This housing carries a coin-cell radio sender in the palm of an exercise glove, in a stretch pocket that takes 25 x 68 mm and 15 mm of height with the key; 30,000 a year. From the centre of its open side, a board of 56 x 20.8 x 1 mm lies with its far face 7.9 mm deep, held by two 2.2 x 4.5 mm screws at (-24.6, -6) and (24.6, 4), and beyond it a silicone key with a 36 x 10 mm bar, 2 mm proud of the housing, has a rim of 44 x 18 x 3.9 mm to be squeezed onto the board by 0.2 mm. The cell's lid hooks in with two tongues, 4 mm wide, at y = -5 and 5, 2 to 3 mm deep and out to x = -30.8, and is locked by an M2 screw at (25.2, -5) in a brass insert of 3 x 3 mm, since IEC 62368-1 asks for a tool.

Everything hangs from the roof, so one open side serves both assembly and cell changes. Three bosses end 7.9 mm from the open side and stop the board there. The roof's inner face is at 11.6 mm, which leaves 3.7 mm for the key's 3.9 mm rim.

The case is 62 x 23.6 x 12.7 mm with 1.1 mm walls; with the key it stands 14.7 mm high. Two 4.5 mm bosses have 1.65 mm holes for thread-forming screws. The third is 5.6 mm across, for the brass insert, because the lid's screw is undone at every cell change and a plastic thread would wear.

Two windows in one end wall, 4.6 mm wide, take the lid's tongues. The roof has an opening 0.3 mm clear of the key all round. Outer edges are rounded for the palm. ABS is tough enough in thin walls and holds the screws; one slide in the injection mould forms the windows.

The part in CadQuery (millimetres):

```python
"""Sender case."""

from math import radians, tan
import cadquery as cq

DRAFT = 0.6
SENDER_W, SENDER_L, SENDER_H, SENDER_WALL = 62, 23.6, 12.7, 1.1
SENDER_BOARD, SENDER_DECK = (56, 20.8, 1), 6.9  # the holder for a CR2032 hangs under the board
SENDER_SCREWS = [(-24.6, -6), (24.6, 4)]
KEY_BAR = (36, 10)
TONGUES = (-5, 5)
TONGUE_W = 4
TONGUE_Z = (2, 3)
LID_SCREW = (25.2, -5)
INSERT = (3, 3)


def boss(at, d, z0, z1):
    """A drafted boss from its root at z0 to its end, d across, at z1."""
    height = abs(z1 - z0)
    return cq.Solid.makeCone(
        d / 2 + height * tan(radians(DRAFT)), d / 2, height, cq.Vector(*at, z0), cq.Vector(0, 0, z1 - z0)
    )


def rounded(w, l, r):
    return cq.Sketch().rect(w, l).vertices().fillet(r)


board_top = SENDER_DECK + SENDER_BOARD[2]
part = (
    cq.Workplane("XY")
    .placeSketch(rounded(SENDER_W, SENDER_L, 3))
    .extrude(SENDER_H, taper=1)
    .faces(">Z")
    .edges()
    .fillet(1.2)
)
cavity = (
    cq.Workplane("XY")
    .placeSketch(rounded(SENDER_W - 2 * SENDER_WALL, SENDER_L - 2 * SENDER_WALL, 3 - SENDER_WALL))
    .extrude(SENDER_H - SENDER_WALL, taper=1)
)
part = part.cut(cavity)
for at in SENDER_SCREWS:
    part = part.union(boss(at, 4.5, SENDER_H - SENDER_WALL, board_top))
    part = part.cut(boss(at, 1.65, board_top, SENDER_H - 0.7))
part = part.union(boss(LID_SCREW, INSERT[0] + 2.6, SENDER_H - SENDER_WALL, board_top))
insert_hole = (  # for the heat-set insert
    cq.Workplane("XY", origin=(*LID_SCREW, board_top)).circle(INSERT[0] / 2 - 0.03).extrude(INSERT[1] + 1)
)
windows = (  # windows for the lid's tongues
    cq.Workplane("XY", origin=(0, 0, TONGUE_Z[0]))
    .pushPoints([(-SENDER_W / 2, y) for y in TONGUES])
    .rect(4 * SENDER_WALL, TONGUE_W + 0.6)
    .extrude(TONGUE_Z[1] - TONGUE_Z[0] + 0.3)
)
key_opening = (
    cq.Workplane("XY", origin=(0, 0, SENDER_H - SENDER_WALL))
    .placeSketch(rounded(KEY_BAR[0] + 0.6, KEY_BAR[1] + 0.6, 3.3))
    .extrude(SENDER_WALL)
)

result = part.cut(insert_hole).cut(windows).cut(key_opening)
```
